Twelve coils of a linear motor lie in a steel channel and are cast in epoxy. One part must form the walls that hold the pour. Sizes are in mm from the middle of the channel's floor, x along it.
- Channel: 41.1 wide, 292 long between its end plates. Its floor lies 6 below the top of the steel bed, but its sides are only 0.7 high: beyond them the bed is cut down for the boards.
- Coils: 20 along x, 32 across, tops at 6.5, every 24 from x -132 to 132. At least 0.7 of epoxy must separate them from the walls.
- Coil ends: 1.1 thick, 3.1 above the floor. They run straight out to both sides at x ±18, ±42, ±66, ±78, ±102 and ±126, and are already soldered to boards outside when this part goes in.
- Magnets pass 7.7 above the floor and need 0.7 of air.
- The walls must draw no flux from the coils' iron cores.
- 120 are needed a year.

Because the coil ends are soldered first, the frame has to drop over them from above. It is therefore a ladder with 24 notches that are open below. Each is 3 mm wide and 4.5 high, which leaves 0.95 mm on both sides of a lead for a sealing paste, and 2.5 mm of wall above.

Aluminium is not magnetic, so it draws no flux from the cores. The frame is 291.6 x 41 x 7 mm. It drops into the channel with 0.1 mm of play across, and its top ends 0.7 mm under the magnets.

Four windows of 69.5 x 35 mm take three coils each. The bars between them are 2.5 mm wide and stand in the 4 mm gap between neighbouring coils, with 0.75 mm for epoxy on each side. Side walls of 3 mm leave 1.5 mm. Along the channel the frame has 0.4 mm of play, and 0.2 mm off centre would leave only 0.55 mm beside the bars, less than the 0.7 mm needed. So it is set with a 0.7 mm feeler on each side of the middle bar, and these stay in until the sealing paste has hardened.

Walls this thin would spring under the cutter. The windows and notches are milled from below while solid stock still backs them, and the frame is then faced open in soft jaws.

The model, in FreeCAD:

```python
"""Coil frame."""

import FreeCAD as App
import Part
from FreeCAD import Vector


def row(count, pitch):
    """Evenly spaced places about zero."""
    return [(i - (count - 1) / 2) * pitch for i in range(count)]


BED_L = 292
STATOR_W, STATOR_DEPTH, STATOR_PROUD = 41, 6, 1
STATOR_L = BED_L - 0.4
STATOR_H = STATOR_DEPTH + STATOR_PROUD
WINDOW_PITCH, WINDOW_L, WINDOW_W, WINDOW_R = 72, 69.5, 35, 3
WINDOWS, WINDOW_COILS = row(4, WINDOW_PITCH), row(3, WINDOW_PITCH / 3)  # three coils to four poles, evenly spaced against cogging
WINDOW_HANDS = (-1, 1, -1, 1)  # every second window is fed from the rear, so its coils are turned half round
COIL_END_X = -6
NOTCH_W = 3
NOTCH_H = 4.5
COIL_ENDS = [x + u + hand * COIL_END_X for x, hand in zip(WINDOWS, WINDOW_HANDS) for u in WINDOW_COILS]


def standing_box(length, width, height, x=0):
    """A box standing on z = 0, centred on (x, 0)."""
    return Part.makeBox(length, width, height, Vector(x - length / 2, -width / 2, 0))


part = standing_box(STATOR_L, STATOR_W, STATOR_H)
for x in WINDOWS:
    window = standing_box(WINDOW_L, WINDOW_W, STATOR_H, x)
    corners = [e for e in window.Edges if e.BoundBox.ZLength > STATOR_H / 2]
    part = part.cut(window.makeFillet(WINDOW_R, corners))
for x in COIL_ENDS:
    part = part.cut(standing_box(NOTCH_W, STATOR_W, NOTCH_H, x))  # for the coil ends

result = part.removeSplitter()
Part.show(result)
```
